Two cross axles of a robot kit meet end to end and must be coupled in line. Each is 4.8 mm over the tips with 1.8 mm arms, and stops 0.1 mm short of the meeting point. Gears on the axles leave a clear length of 16.2 mm, centred on that point. In its hardest use the coupling drives a wheel with 0.11 N m, while the wheel's load of 3.1 N acts 20 mm beyond the meeting point and turns with respect to the coupling. A side force of up to 2.7 N can act on the tyre as well, 41 mm from the axis. It must hold by friction and come apart by hand. The yearly need is 800,000.

A sleeve 15.8 mm long uses nearly all of the clear length, so each axle gets 7.9 mm of socket. At 7.3 mm diameter, 1.25 mm of wall remains over the axle's tips.

The cross hole runs right through. It is tightest in the middle, 0.04 mm under the axle, and opens by 0.6° toward both mouths, so axles enter freely and are gripped at their ends. Two slits, 8 mm long and 1.1 mm wide, lie opposite each other over the middle and let the wall spring there.

Between the axle ends the sleeve alone carries 3.1 × 20 + 2.7 × 41 = 173 N mm. Its slit section has a modulus of about 27 mm³, so ABS sees only 6 to 7 MPa. The mould halves form the slits, and two slides the hole.

CAD program (CadQuery, mm):

```python
"""Joiner."""

import math
import cadquery as cq

PITCH = 8
BEAM_W = 7.6  # width of the kit's beams; here only how far from the axis the slits are cut, well past the wall
DRAFT, GRIP_DRAFT = 1, 0.6
PLAY = 0.1  # at each end of a piece that fills whole pitches
PIN_SLOT = 1.1
AXLE, AXLE_ARM = 4.8, 1.8
SOCKET_GRIP = 0.04  # a hand's push fit, tuned in the moulds to 0.01; a socket grips only the axle's end
BUSH = 7.3


def axle_hole(reach, grip):
    """A cross hole along x that grips at x = 0 and opens toward both mouths."""
    spread = reach * math.tan(math.radians(GRIP_DRAFT))
    arm, radius = (AXLE_ARM - grip) / 2, (AXLE - grip) / 2
    bar = (
        cq.Workplane("XY")
        .polyline([
            (-reach, -arm - spread), (0, -arm), (reach, -arm - spread),
            (reach, arm + spread), (0, arm), (-reach, arm + spread),
        ])
        .close()
        .extrude((AXLE + 1) / 2, both=True)
    )
    envelope = (
        cq.Workplane("XY")
        .polyline([
            (-reach, 0), (reach, 0), (reach, radius + spread),
            (0, radius), (-reach, radius + spread),
        ])
        .close()
        .revolve(360, (0, 0, 0), (1, 0, 0))
    )
    return bar.union(bar.rotate((0, 0, 0), (1, 0, 0), 90)).intersect(envelope)


joiner = (
    cq.Workplane("YZ")
    .circle(BUSH / 2)
    .extrude(PITCH - PLAY, both=True)
    .faces("|X")
    .edges()
    .chamfer(0.2)
    .cut(axle_hole(PITCH, SOCKET_GRIP))
)

slit = (  # lets it spring
    cq.Workplane("XY")
    .workplane(offset=AXLE_ARM / 2)
    .slot2D(PITCH, PIN_SLOT)
    .extrude(BEAM_W - AXLE_ARM / 2, taper=-DRAFT)
)

result = joiner.cut(slit).cut(slit.mirror("XY"))
```
